Hot air at up to 133 °C leaves a heater box and must be turned down into a food cabinet through slots in its ceiling; this piece is the cover that does it. From the ceiling's upper face at the box's outlet plane, with y along the flow, air enters through an opening 120 wide from z = 50 to 104 mm in a separate front plate, and the slots fill x = 88 to 162 on both sides from y = 7.5 to 88.5. Screws of 4.2 mm come up through the ceiling at x = ±185, y = 16 and 80, and at x = 0, y = 103. Behind it, a heat shield meets the ceiling at y = 116, and a plastic canopy's inner face slopes from y = 144 at z = 29 to y = 89 at z = 110, which should stay 50 mm away; its side faces slope alike, from x = ±202 to ±147; 2,000 a year.

The hood has to spread air from a 120 mm opening to slots 162 mm out on either side, and keep hot metal off the canopy. I fold it from one blank of 0.91 mm 304 stainless.

Its top, 136 × 24 mm at z = 110, clears the inlet. From there the two sides fall at 45° to x = ±178, beyond the last slots, and turn the air down onto them. The back falls at 57° to y = 96, nearly parallel to the canopy, which leaves 54 mm between them. The sides come closer, to 37 mm from the canopy's side faces, 13 mm short of what is asked at the rear. With 8 W/m²K across that gap and 10 W/m²K from the canopy to a 25 °C room, metal at 133 °C warms the plastic to about 25 + 108 × 8/18 = 73 °C, which its polycarbonate bears, so I leave them there.

Where sides and back meet, the edges run along the hips with a seam that is 0.14 mm wide inside and opens to 1.1 mm outside. The open corners let the brake fold each side by itself, and with so little pressure they need no weld.

Each side ends in a 14 mm foot on the ceiling. The rear foot stops at y = 110, 6 mm short of the shield. Five 3.2 mm pilots in the feet take tapping screws from below, so there are no nuts to hold.

CAD program (OpenSCAD, mm):

```openscad
// Duct hood. Falls to both sides and the rear; its back, which the hot air meets, runs 54 mm inside the canopy.

$fn = 96;

T = 0.91;  // folded sheet
BEND_R = 1;
PILOT = 3.2;
FLANGE = 14;
SEAM = 0.2;
DUCT_H = 110;
DUCT_TOP = [68, 24];  // top and base: half the width, and the depth
DUCT_BASE = [178, 96];
DUCT_SCREW = [70, 32];
SIDES = [-1, 1];
EPS = 0.01;

HOOD_SCREWS = concat(
    [for (x = SIDES, y = SIDES) [x * (DUCT_BASE[0] + FLANGE / 2), DUCT_BASE[1] / 2 + y * DUCT_SCREW[1]]],
    [[0, DUCT_BASE[1] + FLANGE / 2]]
);

// The angle of the hood's sides (k = 0) or its back.
function duct_slope(k) = atan((DUCT_H - T) / (DUCT_BASE[k] - DUCT_TOP[k]));

// Points of an arc about c, from angle a to angle b.
function arc(c, r, a, b) =
    let (n = ceil($fn * abs(b - a) / 360))
    [for (i = [0:n]) let (t = a * (1 - i / n) + b * (i / n)) c + r * [cos(t), sin(t)]];

// A side (k = 0) or the back of the hood with its foot, falling along +x; its edges meet the neighbours' on the hips.
module hood_side(k) {
    slope = duct_slope(k);
    bend = T + BEND_R;
    top = DUCT_TOP[k];
    base = DUCT_BASE[k];
    run = (DUCT_H - T) / sin(slope);
    own = tan(slope / 2);
    other = tan(duct_slope(1 - k) / 2);
    start = bend * own + T;
    end = run - BEND_R * own;
    reach = [for (s = [start, end])
        DUCT_TOP[1 - k] - T * other - SEAM / 2 + (DUCT_BASE[1 - k] - DUCT_TOP[1 - k]) * (s - T * own) / run];
    near = reach[0];
    far = reach[1];
    brow = DUCT_TOP[1 - k] - bend * other;

    // centres of the bends at the foot and at the top
    foot_bend = [base + BEND_R * own, T + BEND_R];
    top_bend = [top - bend * own, DUCT_H - bend];

    upper = concat(
        [[base + FLANGE, T]],
        arc(foot_bend, BEND_R, -90, -90 - slope),
        arc(top_bend, bend, 90 - slope, 90),
        [[-EPS, DUCT_H]]
    );
    lower = concat(
        [[-EPS, DUCT_H - T]],
        arc(top_bend, BEND_R, 90, 90 - slope),
        arc(foot_bend, bend, -90 - slope, -90),
        [[base + FLANGE, 0]]
    );

    difference() {
        rotate([90, 0, 0])
            linear_extrude(2 * far, center = true)
                polygon(concat(upper, lower));

        for (m = [0, 1])
            mirror([0, m, 0])
                translate([top, 0, DUCT_H])
                    rotate([0, slope, 0])
                        linear_extrude(2 * top, center = true)
                            polygon([
                                [-top, brow], [start, brow], [start, near],
                                [end, far], [end, far + T], [-top, far + T]
                            ]);
    }
}

module rear_half() {
    translate([-(DUCT_BASE[0] + 2 * FLANGE), 0, -2 * DUCT_H])
        cube([2 * (DUCT_BASE[0] + 2 * FLANGE), DUCT_BASE[1] + 2 * FLANGE, 4 * DUCT_H]);
}

module screw_holes() {
    for (p = HOOD_SCREWS)
        translate(p)
            cylinder(d = PILOT, h = 4 * T, center = true);
}

module hood() {
    difference() {
        intersection() {
            union() {
                hood_side(0);
                rotate([0, 0, 180]) hood_side(0);
                rotate([0, 0, 90]) hood_side(1);
            }
            rear_half();
        }
        screw_holes();
    }
}

hood();
```
